Warm air from a servo motor leaves and enters its cast cover through four 24 mm holes in a flat band on the underside. The holes stand in a row, 15 and 45 mm to either side of the row's middle, and M4 threads lie on the same line at ±72 mm. A filter mat lies over the holes on the inside. The part that we need goes on the outside. It has to let the air pass, keep a 12 mm finger probe from going in, take a knock from a hand tool, and come off with two screws. The band faces down at a slope, in a hall with dust and splashes. We use 600 a year.

A flat strip with slots is enough. I laser-cut it from 2 mm 5052 sheet, tumble off the burrs and leave it bare. The cutter makes any pattern without a tool, which suits 600 a year better than a stamping die.

Each round hole gets a pair of slots, 22 mm long and 8 mm wide. Eight millimetres stop the 12 mm probe, and each slot leaves about 140 mm2 of the hole open. A 6 mm bar stays between the two slots of a pair and 8 mm between neighbouring pairs, so the strip doesn't bend in at a knock.

It is 160 mm long, which leaves 8 mm beyond each screw's centre, and 46 mm wide, which covers the 24 mm holes with 11 mm on either side. The two screw holes are 4.5 mm. The corners are rounded to 8 mm, as hands pass under the cover.

The part in build123d (millimetres):

```python
"""Grille."""

from math import radians, tan
from build123d import *

GRILLE_L = 160
KEEL_PLATE_W = 46
KEEL_PLATE_T = 2
GRILLE_HOLES = (-45, -15, 15, 45)
CLEAR = {3: 3.4, 4: 4.5, 5: 5.5, 6: 6.6, 8: 9, 10: 11, 16: 17.5}
DRILL_POINT = 140


def half_section(*points):
    """The half section (r, z) of a round piece."""
    with BuildSketch(Plane.XZ) as section:
        Polygon(*points, align=None)
    return section.sketch


def facing(point, normal):
    return Plane(point, z_dir=normal)


def spots(z, points, way=1):
    """Mouths of holes at height z, in a face that looks up (1) or down (-1)."""
    return [facing((x, y, z), (0, 0, way)) for x, y in points]


def bore(mouths, d, depth, lead=0, point=False):
    """Holes into the piece being built, with a lead-in chamfer and a drill's point if asked for."""
    r, tip = d / 2, point * d / 2 / tan(radians(DRILL_POINT / 2))
    mouth = [(r + lead, 0), (r, -lead)] if lead else [(r, 0)]
    tool = Solid.revolve(half_section((0, 0), *mouth, (r, -depth), (0, -depth - tip)).face(), 360, Axis.Z)
    add([m.location * tool for m in mouths], mode=Mode.SUBTRACT)


GRILLE_SCREWS = [(0, end * (GRILLE_L / 2 - 8)) for end in (-1, 1)]

with BuildPart() as grille:
    with BuildSketch():
        RectangleRounded(KEEL_PLATE_W, GRILLE_L, 8)
        with Locations(*[(0, y) for y in GRILLE_HOLES]), GridLocations(14, 0, 2, 1):
            SlotOverall(22, 8, rotation=90, mode=Mode.SUBTRACT)
    extrude(amount=KEEL_PLATE_T)
    bore(spots(KEEL_PLATE_T, GRILLE_SCREWS), CLEAR[4], KEEL_PLATE_T)

result = grille.part
```
